An air cylinder raises a yoke with three wafer lift pins, and two compression springs push the yoke back down. Each spring needs a post that holds its upper end.

Measure from the cylinder's top face. It has an M5 thread, 12 mm deep, for each post. The yoke has an 11 mm hole round the post's axis; its upper face is at 16 mm with the pins down and at 36 with the pins up. The spring stands on that face. It is 16 mm outside, of 1.4 mm wire, and must be 48 mm long when the pins are down. With the pins up it pushes with 58 N.

Posts go in last, from above, through spring and yoke. The place is dry, in air, up to 60 °C. Make 40 a year.

The spring pushes up against a head, so the post is a long shouldered screw in tension. I turn it from 304 bar, which needs no coating.

The head's underside sits at 16 + 48 = 64 mm. It is 18 mm across, so it covers the 16 mm spring, and 4 thick. A slot 2 wide and 1.5 deep takes a screwdriver from above.

The shank has two diameters. Below it is 10 mm, which leaves 0.5 all round in the yoke's hole. The upper 21 mm are 12 in diameter and guide the spring's 13.2 mm bore with 0.6 to spare. Between them a cone widens from 10 mm diameter at 40 mm to 12 at 43. It starts 4 above the raised yoke, so the two never meet.

A square step at 40 mm would be simpler to turn, but about a third of the coils climb past that height at each lift. Below it the spring has 1.6 mm of play all round, so a coil could lean in under the 1 mm ledge and catch. On the cone it slides up.

An M5 stud, 10 long, stays 2 short of the thread's end. At its 3.7 mm relief, 58 N make 5 MPa.

The part in CadQuery (millimetres):

```python
"""Spring post. It stands on the cylinder and passes through the yoke; its spring lies between the yoke and its head."""

import cadquery as cq

PITCH = {3: 0.5, 4: 0.7, 5: 0.8, 6: 1, 8: 1.25, 10: 1.5, 12: 1.75, 16: 2}
PIN_SPRING_D = 16
PIN_SPRING_L = 48
SPRING_POST_D = 10
SPRING_POST_STUD = (5, 10)
PIN_YOKE_T = 10
YOKE_Z = -180
PIN_CYLINDER_Z = -186


def stud(d, root, tip, pitch=None):
    """An outside thread on the z axis, with a relief at its root (DIN 76) and a chamfered tip."""
    pitch, way = pitch or PITCH[d], 1 if tip > root else -1
    crest, core, relief = d / 2, d / 2 - 0.8 * pitch, root + way * 2 * pitch
    return spun((0, root), (core, root), (core, relief), (crest, relief), (crest, tip - way * (crest - core)), (core, tip), (0, tip))


def spun(*profile):
    """The solid of a profile (radius, z) turned about z."""
    return cq.Workplane("XZ").polyline(profile).close().revolve(360, (0, 0), (0, 1))


head, seat = PIN_SPRING_D + 2, YOKE_Z + PIN_YOKE_T + PIN_SPRING_L - PIN_CYLINDER_Z
post = (
    spun(
        (0, 0),
        (SPRING_POST_D / 2, 0),
        (SPRING_POST_D / 2, seat - PIN_SPRING_L / 2),
        ((PIN_SPRING_D - 4) / 2, seat - PIN_SPRING_L / 2 + 3),  # a cone, so that no coil catches as it climbs
        ((PIN_SPRING_D - 4) / 2, seat),
        (head / 2, seat),
        (head / 2, seat + 4),
        (0, seat + 4),
    )
    .faces(">Z")
    .edges()
    .chamfer(0.5)
    .union(stud(SPRING_POST_STUD[0], 0, -SPRING_POST_STUD[1]))
)
slot = cq.Workplane("XY", origin=(0, 0, seat + 2.5)).rect(2 * head, 2).extrude(4)

result = post.cut(slot)
```
